Carton blanks on a belt are steered by a straight guide 1,200 mm long on either side; this is its backbone, 400 a year. On the front it holds a polyethylene wear strip, 20 mm high, whose dovetail tongue is 2.8 mm deep, 14.7 mm wide at the root and 11.7 mm at the neck. Measured from the outfeed end, two support rods with M6 threads meet the back, at 158 and 1,056 mm on the left guide and 324 and 1,049 mm on the right. A sheet lead-in is fixed to the back with M5 screws, 15 and 40 mm from the infeed end. Blanks nudge it with a few newtons, but a hand may push any point sideways with 50 N, which must leave no lasting bend.

One section can serve both sides if the rods may meet it anywhere, so the back has a continuous 8 mm T-slot and the front a dovetail groove. Both run the full length, which makes this a job for extrusion in 6063, sawn to 1,200 mm.

The section is 14 × 20 mm. Slot and groove leave a 2.2 mm web between them and 1.8 mm walls beside the slot. The worst push is on the right guide's free end, 324 mm beyond its rod: 50 × 324 / 273 mm³ = 59 MPa, well below yield. The end does move about 13 mm and springs back; a blank's nudge of 5 N moves it about 1 mm.

The only drilled hole is 3 mm, 20 mm from the infeed end, for a pin that holds the strip. With one pin, the plastic can lengthen freely when warm.

The part in CadQuery (millimetres):

```python
"""Guide channel."""

import cadquery as cq

SLOT_MOUTH, SLOT_LIP, SLOT_WIDE, SLOT_SHOULDER, SLOT_DEEP, SLOT_FLOOR = 8.2, 2.2, 16.4, 5.2, 9, 8.8  # slot 8, series 30
PIN_D = 3
GUIDE_L = 1200
GUIDE_W = 14
GUIDE_H = 20
DOVETAIL_DEEP, DOVETAIL_NECK, DOVETAIL_WIDE = 2.8, 12, 15
STRIP_PIN_Z = GUIDE_L - 20


def slot():
    """Outline of the T-slot, which opens towards -x."""
    half = [(-1, SLOT_MOUTH), (SLOT_LIP, SLOT_MOUTH), (SLOT_LIP, SLOT_WIDE), (SLOT_SHOULDER, SLOT_WIDE), (SLOT_DEEP, SLOT_FLOOR)]
    return [(x, y / 2) for x, y in half] + [(x, -y / 2) for x, y in reversed(half)]


def dovetail():
    root = GUIDE_W - DOVETAIL_DEEP
    wide, neck = DOVETAIL_WIDE / 2, DOVETAIL_NECK / 2
    return [(root, wide), (root, -wide), (GUIDE_W, -neck), (GUIDE_W, neck)]


pin_hole = (
    cq.Workplane("YZ", origin=(GUIDE_W - DOVETAIL_DEEP, 0, STRIP_PIN_Z))
    .circle(PIN_D / 2)
    .extrude(-4)
)

result = (
    cq.Workplane("XY")
    .box(GUIDE_W, GUIDE_H, GUIDE_L, centered=(False, True, False))
    .edges("|Z")
    .fillet(1)
    .cut(cq.Workplane("XY").polyline(slot()).close().extrude(GUIDE_L))
    .cut(cq.Workplane("XY").polyline(dovetail()).close().extrude(GUIDE_L))
    .cut(pin_hole)
)
```
